The camera of a small quadcopter needs a holder on the top plate. Origin: plate centre at its upper face, X forward.

The camera unit weighs 3.4 g. It is 14.3 mm wide, 9.2 mm deep from the transmitter's shield to the front of the lens holder, and its boards are 11.5 mm high. At the boards' upper edge a channel button, 4.4 mm wide and centred 4.4 mm to the left, stands 0.2 mm further back than the shield and reaches 1.6 mm down. An 8 mm lens barrel leaves the front 6.2 mm above their lower edge. The lens must look up by 20°. The unit's lead ends in a 6 × 2.8 mm plug, which has to go down through the holder near the centre.

The plate is 1.6 mm thick, with 1.9 mm holes at (14.1, 0) and (0, ±14.1), reached from below. An 18 mm square window about its centre, turned by 45°, lets the plug through.

The unit gives off 1.4 W, mostly at its back, and may stand in still air at 35 °C; expect about 75 °C in the holder. Plan for 3,000 a year without a mould.

No mould and 3,000 a year point to filament printing. At 75 °C PLA would soften; ASA is good for 95 °C.

The cup is an open box leaning back by 20° on a flat triangular flange. Printed flange down, the leaning walls need no support. Inside it is 14.9 mm wide, because ASA doesn't stretch: the unit has 0.3 mm of play on each side and behind its shield. It drops in from above, its barrel sliding down a 9.4 mm slot in the front wall that widens at the top. A bead of silicone between the camera board and the front wall then holds it.

Behind the channel button a plain wall would leave only 0.1 mm, which a printed wall can use up. So the rear wall's inner face has a recess there, 0.2 mm deep, 5 mm wide and 1.2 mm down from the top edge, which gives the button 0.3 mm too; 0.8 mm of wall remains.

A 10 × 7 mm window in the rear wall lets air to the transmitter. The plug passes a 7.6 × 3.8 mm hole in the floor.

Three bosses, 5.1 mm high with the flange, take self-tapping screws of 1.7 × 6 mm, which reach 4.4 mm in. Their 1.3 mm pilots are drilled to size after printing.

The part in build123d (millimetres):

```python
"""Camera cup."""

import math
from build123d import *

UP = (Align.CENTER, Align.CENTER, Align.MIN)
STACK_PITCH = 20  # the 20 x 20 M2 pattern of mini flight stacks
CUP_SCREW_R = STACK_PITCH / math.sqrt(2)  # the same pattern, turned 45 degrees
CAMERA_TILT = 20
CUP_W, CUP_DEPTH, CUP_H, CUP_WALL, CUP_FLOOR, CUP_CHAMFER = 16.9, 11.5, 11.6, 1, 0.8, 0.6  # 0.3 of play beside the unit and behind its shield, as ASA doesn't stretch
CUP_REAR, CUP_KNEE, KNEE_BLEND = -3.75, 2.3, 10
VENT_W, VENT_H, VENT_R, VENT_AT = 10, 7, 2.5, 6  # in the rear wall, over the transmitter's shield
BUTTON_Y, RECESS_W, RECESS_H, RECESS_DEPTH = 4.4, 5, 1.2, 0.2  # in the rear wall's inner face, 0.3 of play behind the channel button
FLANGE_T, FLANGE_R = 1.5, 2.6
BOSS_D, BOSS_H, BOSS_PILOT = 3.4, 3.6, 1.3
LENS_W, LENS_SLOT, LENS_SLOT_R = 7, 9.4, 1.2
WIRE_WAY_X, WIRE_WAY_L, WIRE_WAY_W = 0.6, 3.8, 7.6  # passes the video plug
CUP_SCREW_AT = [(CUP_SCREW_R, 0), (0, CUP_SCREW_R), (0, -CUP_SCREW_R)]
CUP_FRAME = Location((CUP_REAR, 0, CUP_KNEE), (0, -CAMERA_TILT, 0))  # u, y, w in the cup's own coordinates

corners = [(CUP_FRAME * Pos(u, 0, w)).position for u, w in ((CUP_DEPTH, 0), (CUP_DEPTH, CUP_H), (0, CUP_H), (0, 0))]
with BuildPart() as cup:
    with BuildSketch(Plane.XZ) as side:
        Polygon((CUP_REAR, 0), (corners[0].X, 0), *[(c.X, c.Z) for c in corners], align=None)
        fillet(side.vertices().sort_by_distance((corners[0].X, corners[0].Z))[0], KNEE_BLEND)
    extrude(amount=CUP_W / 2, both=True)
    front = [e for e in cup.edges() if abs(e.center().Y) > CUP_W / 2 - 0.1 and e.center().X > corners[1].X]
    chamfer(front, CUP_CHAMFER)
    with BuildSketch() as flange:
        Polygon(*CUP_SCREW_AT, align=None)
        offset(amount=FLANGE_R)
    extrude(amount=FLANGE_T)
    with Locations(*CUP_SCREW_AT):
        Cylinder(BOSS_D / 2, FLANGE_T + BOSS_H, align=UP)
    fillet([e for e in cup.edges().filter_by(GeomType.CIRCLE) if abs(e.center().Z - FLANGE_T - BOSS_H) < 1e-4], 0.6)
    with Locations(*CUP_SCREW_AT):
        Cylinder(BOSS_PILOT / 2, FLANGE_T + BOSS_H, align=UP, mode=Mode.SUBTRACT)
    with Locations(CUP_FRAME * Pos(CUP_WALL, 0, CUP_FLOOR)):
        Box(CUP_DEPTH - 2 * CUP_WALL, CUP_W - 2 * CUP_WALL, CUP_H, align=(Align.MIN, Align.CENTER, Align.MIN), mode=Mode.SUBTRACT)
    with Locations(CUP_FRAME * Pos(CUP_WALL, BUTTON_Y, CUP_H)):  # centred on the wall's top inner edge, so half its depth and half its height cut
        Box(2 * RECESS_DEPTH, RECESS_W, 2 * RECESS_H, mode=Mode.SUBTRACT)
    with BuildSketch(Plane(CUP_FRAME * Plane.YZ.offset(CUP_DEPTH / 2).location)) as lens_slot:
        with Locations((0, LENS_W + CUP_H / 2)):
            SlotCenterToCenter(CUP_H, LENS_SLOT, rotation=90)
        with Locations((0, CUP_H)):
            Rectangle(CUP_W - 2 * CUP_WALL, CUP_H, align=(Align.CENTER, Align.MIN))
        fillet([v for v in lens_slot.vertices() if abs(v.Y - CUP_H) < 1e-4 and abs(v.X) < LENS_SLOT / 2 + 0.1], LENS_SLOT_R)  # lead-in
    extrude(amount=CUP_DEPTH, mode=Mode.SUBTRACT)
    with BuildSketch(Plane(CUP_FRAME * Plane.YZ.location)), Locations((0, VENT_AT)):
        RectangleRounded(VENT_W, VENT_H, VENT_R)
    extrude(amount=2 * CUP_WALL, both=True, mode=Mode.SUBTRACT)
    with BuildSketch(), Locations((WIRE_WAY_X, 0)):
        RectangleRounded(WIRE_WAY_L, WIRE_WAY_W, 1)
    extrude(amount=CUP_H / 2, mode=Mode.SUBTRACT)

result = cup.part
```
